We need 10,000 rings a year to hold the wound stator of a 200 W motor and carry its heat, about 40 W, outward. Measured from the front joint face, the steel stack is 52.1 mm across and runs from 1.5 to 29.5 mm. A 2.5 x 4 mm dowel on top, at 23.5 mm, must enter the stack's groove, whose floor is 25.2 mm from the axis. The rear joint face is at 26 mm. Both neighbours have 54 mm sockets, 3.8 mm deep, with an O-ring of 1 mm cord in a 1.4 mm chamfer. Four M2.5 tie screws pass on a 61.5 mm circle, 15° off the diagonals. From 21.5 mm back, a 22 mm wide cap lies on a flat 29.3 mm above the axis. M5 screws with 8.5 mm heads slide past on the diagonals, 35 mm out. Peak torque is 1.91 N m.

Heat decides the material: 6063-T6 conducts well and extrudes into the whole outer section, hollow corners included, so only the ends, bore, screw holes and top need machining.

The seat is bored to 52 mm, and the stack is shrunk in. Heated by 150 K, the bore grows 52 x 23.5e-6 x 150 = 0.18 mm, enough to slide over the stack. A shoulder of 51 mm bore stops it at 1.5 mm. The rear mouth is 52.2 mm, so the stack enters freely and meets the dowel just after the seat begins.

Spigots 53.92 mm across and 3.5 mm long centre both neighbours. The rear one is only 0.86 mm thick, because the stack runs on inside it. At the flats the wall is 3.3 mm.

A band 16 mm wide stands 0.3 mm proud of each flat. Under the cap it is milled away to give one level, and the dowel's 2.48 mm hole is reamed there for a press fit.

CAD program (FreeCAD, mm):

```python
"""Stator housing."""

import math

import FreeCAD as App
import Part
from FreeCAD import Vector

HOUSING_Z = 19.5
BRACKET_Z = 45.5
STACK_Z = 21
POWER_CAP_Z = 41
FRAME = 60
VALLEY, FLANK_ANGLE, LOBE_R, VALLEY_R = 21.4, 23, 2.5, 3
HOUSING_FLAT, HOUSING_VALLEY = 29.3, 21.1
BAND_W, BAND_TOP = 16, 29.6
TIE_CIRCLE = 61.5
TIE_ANGLE = 30
SOCKET_D = 54
SPIGOT_D, SPIGOT_L = SOCKET_D - 0.08, 3.5  # as turned; the stator swells the housing's two by 0.03 to 0.09
LEAD_IN = 0.3
LONG_HOLE = 2.9
CAP_SEAT = HOUSING_FLAT  # one level, milled across housing and bracket, carries the power cap's whole rim
STATOR_SEAT_D = 52
HOUSING_STOP_D, HOUSING_MOUTH_D = 51, 52.2  # the mouth is free of the stack as far as the dowel
DOWEL_L = 4
DOWEL_HOLE = 2.48
DOWEL_Z = BRACKET_Z - 2.5
CAP_W = 22
SEAT_W = CAP_W + 0.4


def slope(angle):
    return math.tan(math.radians(angle))


def figure(points):
    """A closed figure; a third number rounds that corner."""
    edges = []
    corners = []
    for i, (x, y, *radius) in enumerate(points):
        corner = Vector(x, y, 0)
        if not radius:
            corners.append((corner, None, corner))
            continue
        r = radius[0]
        before = (Vector(*points[i - 1][:2]) - corner).normalize()
        after = (Vector(*points[(i + 1) % len(points)][:2]) - corner).normalize()
        half = before.getAngle(after) / 2
        inward = (before + after).normalize()
        setback = r / math.tan(half)
        corners.append((corner + before * setback,
                        corner + inward * (r / math.sin(half) - r),
                        corner + after * setback))
    for i, (start, middle, end) in enumerate(corners):
        edges.append(Part.LineSegment(corners[i - 1][2], start).toShape())
        if middle is not None:
            edges.append(Part.Arc(start, middle, end).toShape())
    return Part.Face(Part.Wire(edges))


def half_section(points):
    corners = [Vector(r, 0, z) for r, z in points]
    return Part.Face(Part.makePolygon(corners + corners[:1]))


def four_times(points):
    """The points, and the same turned by one, two and three right angles."""
    turned = list(points)
    for _ in range(3):
        points = [(-p[1], p[0], *p[2:]) for p in points]
        turned += points
    return turned


def body_outline(flat=FRAME / 2, valley=VALLEY, band=None):
    """Corners of the body's section; a band stands a little proud on each flat."""
    lobe = valley - (flat - valley) * slope(FLANK_ANGLE)
    side = [(flat, -BAND_W / 2), (band, -BAND_W / 2 + band - flat), (band, BAND_W / 2 - band + flat), (flat, BAND_W / 2)] if band else []
    return four_times([(flat, -lobe, LOBE_R), *side, (flat, lobe, LOBE_R), (valley, valley, VALLEY_R)])


HOUSING_L = BRACKET_Z - HOUSING_Z
HOUSING_OUTLINE = body_outline(HOUSING_FLAT, HOUSING_VALLEY, BAND_TOP)
HOUSING_BORE = [(STATOR_SEAT_D / 2 + LEAD_IN, HOUSING_L + SPIGOT_L), (HOUSING_MOUTH_D / 2, HOUSING_L + SPIGOT_L - 0.7),
                (HOUSING_MOUTH_D / 2, HOUSING_L), (STATOR_SEAT_D / 2, HOUSING_L - 1),
                (STATOR_SEAT_D / 2, STACK_Z - HOUSING_Z), (HOUSING_STOP_D / 2, STACK_Z - HOUSING_Z), (HOUSING_STOP_D / 2, -SPIGOT_L)]
SEAT_FROM = POWER_CAP_Z - 0.1 - HOUSING_Z
SPIGOT = [(SPIGOT_D / 2 - LEAD_IN, SPIGOT_L), (SPIGOT_D / 2, SPIGOT_L - 0.8), (SPIGOT_D / 2, 0)]

AXIS_Z = Vector(0, 0, 1)

housing = figure(HOUSING_OUTLINE).extrude(Vector(0, 0, HOUSING_L))
spigots = half_section([(0, -SPIGOT_L), *((r, -z) for r, z in SPIGOT), *((r, HOUSING_L + z) for r, z in SPIGOT[::-1]), (0, HOUSING_L + SPIGOT_L)])
housing = housing.fuse(spigots.revolve(Vector(0, 0, 0), AXIS_Z, 360)).removeSplitter()
bore = half_section([(0, HOUSING_L + SPIGOT_L), *HOUSING_BORE, (0, -SPIGOT_L)])
housing = housing.cut(bore.revolve(Vector(0, 0, 0), AXIS_Z, 360))
for i in range(4):
    angle = math.radians(TIE_ANGLE + 90 * i)
    foot = Vector(TIE_CIRCLE / 2 * math.cos(angle), TIE_CIRCLE / 2 * math.sin(angle), -1)
    housing = housing.cut(Part.makeCylinder(LONG_HOLE / 2, HOUSING_L + 2, foot))

# Under the power cap the band is milled level with the flat, and reamed for the dowel
housing = housing.cut(Part.makeBox(SEAT_W, 1, HOUSING_L, Vector(-SEAT_W / 2, CAP_SEAT, SEAT_FROM)))
housing = housing.removeSplitter()
housing = housing.cut(Part.makeCylinder(DOWEL_HOLE / 2, DOWEL_L, Vector(0, CAP_SEAT, DOWEL_Z - HOUSING_Z), Vector(0, -1, 0)))

result = housing.removeSplitter()
Part.show(result)
```
